Two electrical boxes on a robot's base are closed by flat lids at both ends, and each lid needs a seal against brick dust and spray. Take the centre of the opening as datum. The slimmer box has a rim 150 mm wide and 152 high with a wall of only 4 mm. At each corner a screw post reaches 15 mm in from the outside. The lids are 4 mm aluminium sheet, 150 × 151 mm with 9 mm corner radii. Their M5 screws sit at ±66 mm across and ±67 mm up. The other box has wider rims and the same screws. Cables fill the opening, so nothing may hang into it. Lids come off for service and go back on the same seal. We need 1,200 a year.

The 4 mm wall sets the shape. The seal follows that rim all round, and widens at the corners to cover the screw posts. It is die-cut from 3 mm sheet of soft closed-cell NBR sponge, which needs only a simple knife tool and gives a flat seal that can be used again.

The outline is the lid's, 150 × 151 mm, so nothing shows outside. That leaves a strip 4 mm wide at the sides and 3.5 mm at top and bottom, enough to seal and clear of the cables. The limp frame could sag off so narrow a rim, so an adhesive back sticks it there, and it stays on the box when the lid comes off.

Four 8 mm holes hold steel spacer rings, 5.5 mm inside, 8.5 mm outside and 1.6 mm thick, which are ordered with the seal. They let the M5 screws pass and keep them from crushing the sponge. The holes grip the rings, so that none drops into the box while a lid is off.

Solid NBR won't do. A 2 mm sheet pulled down to 1.6 mm would be squeezed by 20% at the screws, but not between them. Squeezed so far, it pushes back with at least 1 N/mm², or 4 N on each millimetre of a side. Over the 132 mm between screws that would bow the 4 mm lid by about 0.6 mm, more than the whole 0.4 mm of squeeze. The middle of each side would keep only about 0.1 mm of squeeze or less, and a slightly uneven lid would let dust and spray in. The 3 mm sponge, squeezed to 1.6 mm, pushes back with only about 0.15 N/mm² and bows the lid by 0.09 mm, out of 1.4 mm of squeeze. Sponge of 2 mm won't do: such sheet can come 0.4 mm thin, and would then not be squeezed at all.

The model, in build123d, shows the seal free, before it is squeezed:

```python
"""Lid gasket."""

from functools import cache
from build123d import *

CLEARANCE = {3: 3.4, 4: 4.5, 5: 5.5, 6: 6.6, 8: 9, 10: 11, 12: 13.5, 16: 17.5, 24: 26}
BOX_W = 150
BOX_H = 152
BOX_WALL = 4
BOX_CORNER = 9
GASKET_T = 3  # soft closed-cell sponge, free; the spacer rings stop the lid at 1.6
SPACER_HOLE = 8  # grips a steel spacer ring 8.5 across
BOX_FOOT = 96
BOX_FOOT_T = 6
BOX_PORTS = [(side * (BOX_W / 2 - BOX_CORNER), y) for side in (-1, 1) for y in (BOX_CORNER, BOX_H - BOX_CORNER)]


def box_section():
    with BuildSketch() as profile:
        with Locations((0, BOX_H / 2)):
            RectangleRounded(BOX_W, BOX_H, BOX_CORNER)
        with Locations((0, BOX_FOOT_T / 2)):
            RectangleRounded(2 * BOX_FOOT, BOX_FOOT_T, 1)
        with BuildSketch(mode=Mode.SUBTRACT) as room:
            with Locations((0, BOX_H / 2)):
                Rectangle(BOX_W - 2 * BOX_WALL, BOX_H - 2 * BOX_WALL)
            with Locations(*BOX_PORTS):
                Rectangle(12, 12, mode=Mode.SUBTRACT)
            fillet(room.vertices(), 3)
    return profile.sketch


def lid_blank():
    with BuildSketch() as lid:
        RectangleRounded(BOX_W, BOX_H - 1, BOX_CORNER)
        with Locations(*[(x, y - BOX_H / 2) for x, y in BOX_PORTS]):
            Circle(CLEARANCE[5] / 2, mode=Mode.SUBTRACT)
    return lid.sketch


@cache
def make_lid_gasket():
    with BuildPart() as gasket:
        with BuildSketch():
            add(lid_blank())
            add(Pos(0, -BOX_H / 2) * box_section(), mode=Mode.INTERSECT)
            with Locations(*[(x, y - BOX_H / 2) for x, y in BOX_PORTS]):
                Circle(SPACER_HOLE / 2, mode=Mode.SUBTRACT)
        extrude(amount=GASKET_T)
    return gasket.part


result = make_lid_gasket()
```
